Design the blue louvred panel that covers the lap of a toy robot's base. Measure x from the centreline, y forward from the base's seam, z from the floor.

The recess's upper edge runs through (±37, 25.5), (±30.4, 37.3), (±17.9, 45.9) and (0, 49) in plan. Its flanks run through (±38, 26), (±32.3, 43.5), (±24, 54.6) and (±14.3, 61.8). The recess's walls stand 0.3 outside these lines. The lap under it falls from about z 52 at the waist to z 34 at the foot, with a shallow groove between the legs.

Two seats in the base stand at x ±12, y 53, with their upper faces at z 36, each at the bottom of a well 5.2 across. Each has a floor 1.6 thick, passed from below by a 2.3 × 8 tapping screw. No fastener may show. The panel must resist a 90 N pull and drops from 850 mm indoors. We need 100,000 a year.

The panel is seen from the front and held only from below, so I mould it in ABS with two 4.8 mm posts on its underside and spray it metallic blue. The posts come down to the seats at z 36. Their 1.9 mm pilots are 7.5 deep, and the screws reach 6.4 mm into them. A 90 N pull midway between them puts 45 N on each screw. At the panel's side edge abreast of the posts, about 25 mm from the centreline, it levers over the far post and puts 90 × (25 + 12) / 24, about 140 N, on the near screw. Without its point that screw has some 4 mm of full thread in the post, or π × 2.3 × 4 = 29 mm² of ABS in shear. At a cautious 10 MPa this holds 290 N, twice the load.

The panel's two upper ends, which run out to x ±38, miss the 90 N pull as drawn. At y 37 each is only some 4 mm wide, and 90 N at its tip, 12 mm further on, bends it there with 1,080 N mm. A section of 4 × 1.7 mm has a modulus of 4 × 1.7² / 6 = 1.9 mm³, so the stress would be about 560 MPa, and ABS breaks near 40. The panel's underside must therefore be left unpainted and bonded to the base's ABS with solvent cement all along its edge, tips included, before the screws are driven, so that no end can be prised up. A 90 N pull on the bonded ends must then prove the joint.

The underside follows the lap with 0.1 mm of play. Over most of the panel the outside lies 1.8 mm above the lap, which leaves a 1.7 mm wall. At the lower middle it bridges part of the groove between the legs and is thicker there.

The louvres are four curved grooves, 1 mm wide and 0.6 deep, inside a frame line. They do not go through, so no dust enters and about 1.1 mm of wall remains under them. The outline narrows upward as draft for the mould. The panel drops into its recess from above.

CAD program (CadQuery, mm):

```python
"""Apron. Lies in the lap of the base, on two posts that are screwed from inside. The front is toward -y, so the brief's y has its sign reversed here."""

import math
import cadquery as cq

FRONT = -1  # every big shell parts on the plane y = 0
LEFT, RIGHT = 1, -1
PLAY = 0.1  # a side, between mouldings
DRAFT, LEAST_DRAFT = 1.0, 0.6
PILOT = 1.9
BOSS_D = 4.8


def ring(z, half, depth, full=2.0, rise=0, notch=0):
    """A level row of a skin: half its width at the seam, its depth from the seam, how full it is (2 is an ellipse), how far it rises toward its nose, and the notch in the nose."""
    return half, z, -half, z, depth, full, rise, notch


BASE_ROWS = [(0, 62, 79.5, 7.5, 0, 10), (9, 61.6, 78.8, 7, 0, 10), (20, 60.6, 75, 5.6, -2, 8.5), (32, 58.8, 68.2, 4.6, -4, 5.5),
             (42, 54.8, 59.4, 3.6, -4, 2.5), (47.7, 49.5, 51.7, 2.7, 0, 0.3), (51.2, 42, 46.7, 2.25, 3.3, 0), (54.5, 33, 41.5, 2.1, 5.5, 0)]
BASE_TAPER = 0.0013
BASE = [ring(*row) for row in BASE_ROWS]
APRON_TOP, APRON_FOOT, APRON_FLANK = [(37, -25.5), (30.4, -37.3), (17.9, -45.9), (0, -49)], [(14.3, -61.8), (0, -61.3)], [(38, -26), (32.3, -43.5), (24, -54.6)]  # in plan
APRON = [ring(z, a, d, n, r, 0.3 * v) for z, a, d, n, r, v in BASE_ROWS]
APRON_H, APRON_FOOT_Z, LOUVRE_DEPTH, LOUVRE_W = 1.8, 34.2, 0.6, 1.0
LOUVRES = [(23.5, -47.6, -52.1), (19.5, -52, -54.5), (15.3, -55.7, -56.9), (11.3, -58.8, -59.2)]  # half length, y of its ends, y of its middle
APRON_SCREWS, APRON_SEAT_Z = [(12, -53), (-12, -53)], 36


def smooth(rows, count):
    """Rows at even steps, on curves through the given ones."""
    steps = [math.dist(a[:5], b[:5]) for a, b in zip(rows, rows[1:])]
    rates = [[(v - u) / h for u, v in zip(a, b)] for a, b, h in zip(rows, rows[1:], steps)]
    slopes = [rates[0], *([(p * k + q * h) / (h + k) for p, q in zip(a, b)] for a, b, h, k in zip(rates, rates[1:], steps, steps[1:])), rates[-1]]
    out = []
    for i in range(count):
        s, k = i * sum(steps) / (count - 1), 0
        while k < len(steps) - 1 and s > steps[k]:
            s, k = s - steps[k], k + 1
        t, h = s / steps[k], steps[k]
        out.append([(1 + 2 * t) * (1 - t) ** 2 * a + t * (1 - t) ** 2 * h * p + t * t * (3 - 2 * t) * b + t * t * (t - 1) * h * q for a, b, p, q in zip(rows[k], rows[k + 1], slopes[k], slopes[k + 1])])
    return out


def section(row, side, taper, across):
    """Points of one half section, from one step behind the seam round the nose and back. taper narrows it away from the seam, for draft."""
    x0, z0, x1, z1, depth, full, rise, notch = row
    points = []
    for k in range(-1, across + 2):
        c, s = math.cos(math.pi * k / across), math.sin(math.pi * k / across)
        q = (abs(c) ** full + abs(s) ** full) ** (-1 / full)
        narrow = 1 - taper * depth * s * q
        x, z = (x0 + x1 + (x0 - x1) * c * q * narrow) / 2, (z0 + z1 + (z0 - z1) * c * q * narrow) / 2 + rise * s * q
        y = (depth - notch * math.exp((2 - math.hypot(x, 2)) / 11)) * s * q
        points.append(cq.Vector(x, side * y, z))
    return points


def bow(points):
    """A curve through the points of a half section, closed behind the seam."""
    curve = cq.Edge.makeSpline(points, parameters=list(range(len(points))))
    return cq.Wire.assembleEdges([curve, cq.Edge.makeLine(points[-1], points[0])])


def lofted(grid, offset):
    """The solid through rows of points, moved outward by offset."""
    wires, last, edge = [], len(grid) - 1, len(grid[0]) - 1
    for i, row in enumerate(grid):
        moves = []
        for k in range(edge + 1):
            normal = (row[min(k + 1, edge)] - row[max(k - 1, 0)]).cross(grid[min(i + 1, last)][k] - grid[max(i - 1, 0)][k]).normalized()
            outward = normal if k == 0 and normal.dot(row[0] - row[-1]) > 0 or k and normal.dot(before) > 0 else -normal
            before = outward
            moves.append(outward * offset)
        if i in (0, last):  # the ends stay flat
            flat = (row[-1] - row[0]).cross(row[edge // 2] - row[0]).normalized()
            mean = sum(m.dot(flat) for m in moves) / len(moves)
            moves = [m + flat * (mean - m.dot(flat)) for m in moves]
        wires.append(bow([p + m for p, m in zip(row, moves)]))
    return cq.Solid.makeLoft(wires)


def post(at, length, d, draft=LEAST_DRAFT):
    """A round post or hole that is d across at its start and widens along its way."""
    return cq.Solid.makeCone(d / 2, d / 2 + length * math.tan(math.radians(draft)), length, cq.Vector(*at))


def pilot(at, depth):
    """Pilot hole for a tapping screw, with its lead-in."""
    return post(at, depth, PILOT, -LEAST_DRAFT).fuse(cq.Solid.makeCone(PILOT / 2 + 0.3, PILOT / 2 - 0.1, 0.5, cq.Vector(*at)))


def mirrored(line):
    return [(-x, v) for x, v in line]


def base_skin(offset, rows=BASE):
    """The base is drawn upward from its mould, so its seam leans by the draft."""
    body = lofted([section(r, FRONT, BASE_TAPER, 44) for r in smooth(rows, 14)], offset)
    half_space = cq.Workplane("XY").box(600, 300, 600).translate((0, FRONT * 150, 0)).rotate((0, 0, 0), (1, 0, 0), DRAFT)
    return cq.Workplane(obj=body).intersect(half_space)


def apron_prism():
    """The apron's outline, drawn up with draft."""
    outlines = []
    for z, grow in ((20, 0.35), (65, -0.25)):
        top, foot = [(x, y + grow) for x, y in APRON_TOP], [(x + grow * (x > 0), y - grow) for x, y in APRON_FOOT]
        flank = [*((x + grow, y - grow) for x, y in APRON_FLANK), foot[0]]
        outlines.append(
            cq.Workplane("XY", origin=(0, 0, z))
            .moveTo(*top[0])
            .spline(top[1:] + mirrored(top)[-2::-1], includeCurrent=True)
            .lineTo(*mirrored(flank)[0])
            .spline(mirrored(flank)[1:], includeCurrent=True)
            .threePointArc(foot[1], foot[0])
            .spline(flank[-2::-1], includeCurrent=True)
            .close()
            .val()
        )
    return cq.Workplane(obj=cq.Solid.makeLoft(outlines, True))


grooves = cq.Workplane("XY", origin=(0, 0, 20))
for half, y_end, y_middle in LOUVRES:
    grooves = grooves.moveTo(-half, y_end).threePointArc((0, y_middle), (half, y_end)).offset2D(LOUVRE_W / 2).extrude(45)
for way in (LEFT, RIGHT):  # the frame round them
    start, middle, end = [(way * half, y) for half, y, _ in (LOUVRES[0], LOUVRES[1], LOUVRES[-1])]
    grooves = grooves.moveTo(*start).threePointArc(middle, end).offset2D((LOUVRE_W + 0.1) / 2).extrude(45)
outline = grooves.faces("<Z").val()
slats = [island.offset2D(-0.35)[0].offset2D(0.35)[0] for island in outline.innerWires()]  # the slats end blunt
louvres = cq.Workplane(obj=cq.Solid.extrudeLinear(outline.outerWire(), slats, cq.Vector(0, 0, 45)))
louvres = louvres.cut(base_skin(APRON_H - LOUVRE_DEPTH, APRON))

seats = [(x, y, APRON_SEAT_Z) for x, y in APRON_SCREWS]
base = base_skin(PLAY)
for at in seats:
    base = base.cut(cq.Workplane(obj=post(at, 20, BOSS_D)))

apron = (
    base_skin(APRON_H, APRON)
    .intersect(apron_prism())
    .cut(louvres)
    .cut(cq.Workplane("XY").box(100, 70, APRON_FOOT_Z, centered=(True, False, False)).translate((0, -70, 0)))
    .cut(base)
)
for at in seats:
    apron = apron.cut(cq.Workplane(obj=pilot(at, 7.5)))

result = apron
```
